Three springy fingers on a plastic nut must be pressed onto a 6.35 mm lead screw by a sliding ring, which also hides their tips. Design that ring. z = 0 is where the spring pushes on it; positive is toward the finger tips.

- Spring: 15 outside, 13.2 inside, 9 N, between z = -9 and 0. The nut's hub begins at z = -9.
- Fingers: 9.3 across; from z = 1.6 a 30° ramp rises outward to z = 3.2. Hooks 12 across lie at z 3.2 to 3.7, and the tips end at z = 5.2.
- The fingers must be able to close by 0.45 mm as they wear, and the ring must not come off afterwards.
- It goes on over the hooks before the screw is in; the fingers then give 1.2 mm inward.
- It needs room to be held back 0.4 mm while the screw enters.
- 5,000 a year.

The ring needs a wide room for the hooks with a narrower opening at each end. A plain mould core couldn't leave such a hole, so I turn it from acetal bar.

A short cone at 30° rides the ramps. Behind it a ledge at z = 2.2 faces the hooks, 1 mm away. That travel closes the fingers by 1 × tan 30° = 0.58, more than the 0.45 they need, and then the hooks hold the ring. Even with the fingers closed that far, they overlap the ledge by 0.4 mm.

A sleeve 12.8 across runs 7 mm back inside the spring and keeps ring and spring in line. Its 9.6 bore slides on the fingers, and it ends 2 mm short of the hub.

The hook room is 12.4 across. A 1.3 lip with a 7 mm hole closes the front, clear of the screw. It lies 0.5 beyond the tips, so the ring can be held back by the 0.4 asked.

The part in CadQuery (millimetres):

```python
"""Nut collar."""

import math
import cadquery as cq

EDGE = 0.3  # lead-in chamfers
NUT_D = 16
NUT_L = 25
COLLAR_L = 7
COLLAR_ROUND = 0.6
STEM_D = 9.3
RAMP_Z, RAMP_TOP, RAMP_ANGLE = 19.6, 21.2, 30  # well over acetal's friction angle, so the collar can't wedge
HOOK_ROOM_D = 12.4
TAKE_UP = 1
SLEEVE_D, SLEEVE_BORE, SLEEVE_L = 12.8, 9.6, 7
COLLAR_LIP, COLLAR_HOLE = 1.3, 7
COLLAR_Z = NUT_L - COLLAR_L


def tan(degrees):
    return math.tan(math.radians(degrees))


def turned(points):
    """The solid of revolution of an (r, z) outline."""
    return cq.Workplane("XZ").polyline(points).close().revolve(360, (0, 0, 0), (0, 1, 0))


def ramp_radius(z):
    return STEM_D / 2 + (z - RAMP_Z) * tan(RAMP_ANGLE)


def collar_bore():
    # z = 0 is the spring's seat; a cone rides the fingers' ramps, a ledge faces their hooks, and a lip covers their tips
    bore, room = SLEEVE_BORE / 2, HOOK_ROOM_D / 2
    start, ledge, lip = RAMP_Z - COLLAR_Z + (bore - STEM_D / 2) / tan(RAMP_ANGLE), RAMP_TOP - TAKE_UP - COLLAR_Z, COLLAR_L - COLLAR_LIP
    return [(bore + EDGE, -SLEEVE_L), (bore, EDGE - SLEEVE_L), (bore, start), (ramp_radius(COLLAR_Z + ledge), ledge), (room, ledge), (room, lip), (COLLAR_HOLE / 2, lip)]


def collar_profile():
    return [(SLEEVE_D / 2 - EDGE, -SLEEVE_L), (SLEEVE_D / 2, EDGE - SLEEVE_L), (SLEEVE_D / 2, 0), (NUT_D / 2, 0), (NUT_D / 2, COLLAR_L)]


collar = turned([*collar_profile(), (COLLAR_HOLE / 2, COLLAR_L), *collar_bore()[::-1]])
collar = collar.faces(">Z").edges(cq.selectors.RadiusNthSelector(-1)).fillet(COLLAR_ROUND)

result = collar
```
